Needed: 240 a year, two for each quadcopter. Two supply wires leave the body through a notch in its front wall, pass the deck's edge and rise to a power socket on the deck. This part covers and guards them.

Datum: the socket's centre line, the deck's top face, and the flush front plane of wall, deck and socket block. Sizes in mm.
- The notch is 13 wide, from 9.2 to 1.2 below the datum.
- The socket block is PA12, 32 wide and 12.5 high. Its socket fills the middle from 5.3 to 10.7 up; below that the block is solid for 10 behind the plane.
- The wires are 1.6 thick, 4.3 either side of the centre line, and their middles bow out to 6.5 in front of the plane.
- The mast's foot stands on the same wall, toward the aircraft's middle. Its flat side is 8.75 from the centre line, reaches 10 in front of the plane, and runs from well below the notch to 7.3 above the datum.
- It must come off for service. Handling loads only; drizzle.

The wires set the inside: they bow out 6.5 mm and need their bend left free. I make a hood 17 mm wide and 9 mm deep, open at the back, from 11 mm below the deck's top to the top of the block. The floor inside lies at 9.5 mm, just under the notch.

It is a small box with an inner post and no real load, so it is sintered in PA12, with 1.5 mm walls and a 1.2 mm front. Outer edges are rounded by 1.4 mm.

One screw is enough: the rim lies flat on block and wall, so the cover can't tip, and the mast's foot, 0.25 mm from its side, stops it turning within 3 degrees. Sintered pieces can come out large enough to close that gap; the cover's side is then rubbed down until the rim lies flat. The screw goes on the centre line 2.2 mm up, where the block is solid, and between the wires. A post carries it: 6.4 mm wide round the sunk head, which leaves 0.3 mm to each wire, and 4.4 mm behind that. The head seats 5 mm from the plane, so a 2.2 x 9.5 tapping screw bites 4.5 mm into the block, which gets a 1.7 mm pilot hole for it, 8 mm deep.

The part in build123d (millimetres):

```python
"""Socket cover. Leads the socket's two wires down past the deck and through the front wall."""

from build123d import *

TAPPING_CLEAR = 2.5
BLOCK_H = 12.5
COVER_W = 17
COVER_D = 9
COVER_DROP = 11
COVER_SCREW_Z = 2.2
Y = Vector(0, 1, 0)
ON = (Align.CENTER, Align.CENTER, Align.MIN)
CUT = Mode.SUBTRACT


def block(x0, x1, y0, y1, z0, z1, mode=Mode.ADD):
    with Locations(((x0 + x1) / 2, (y0 + y1) / 2, (z0 + z1) / 2)):
        Box(abs(x1 - x0), abs(y1 - y0), abs(z1 - z0), mode=mode)


def bosses(d, length, way, points, mode=Mode.ADD):
    with Locations(*[Plane(origin=p, z_dir=way).location for p in points]):
        Cylinder(d / 2, length, align=ON, mode=mode)


def holes(d, depth, way, points, lead=0):
    """Holes that start at the points, with a 45 degree lead-in."""
    bosses(d, depth, way, points, CUT)
    if lead:
        with Locations(*[Plane(origin=p, z_dir=way).location for p in points]):
            Cone(d / 2 + lead, d / 2, lead, align=ON, mode=CUT)


with BuildPart() as part:
    block(-COVER_W / 2, COVER_W / 2, -COVER_D, 0, -COVER_DROP, BLOCK_H)
    fillet(part.edges().filter_by(Axis.Y) + part.faces().sort_by(Axis.Y)[0].edges(), 1.4)
    block(1.5 - COVER_W / 2, COVER_W / 2 - 1.5, 1.2 - COVER_D, 0, 1.5 - COVER_DROP, BLOCK_H - 1.5, CUT)
    bosses(4.4, COVER_D - 1, -Y, [(0, 0, COVER_SCREW_Z)])
    bosses(6.4, 4.5, Y, [(0, 1 - COVER_D, COVER_SCREW_Z)])
    holes(TAPPING_CLEAR, COVER_D, Y, [(0, -COVER_D, COVER_SCREW_Z)])
    holes(4.5, COVER_D - 5, Y, [(0, -COVER_D, COVER_SCREW_Z)])

result = part.part
```
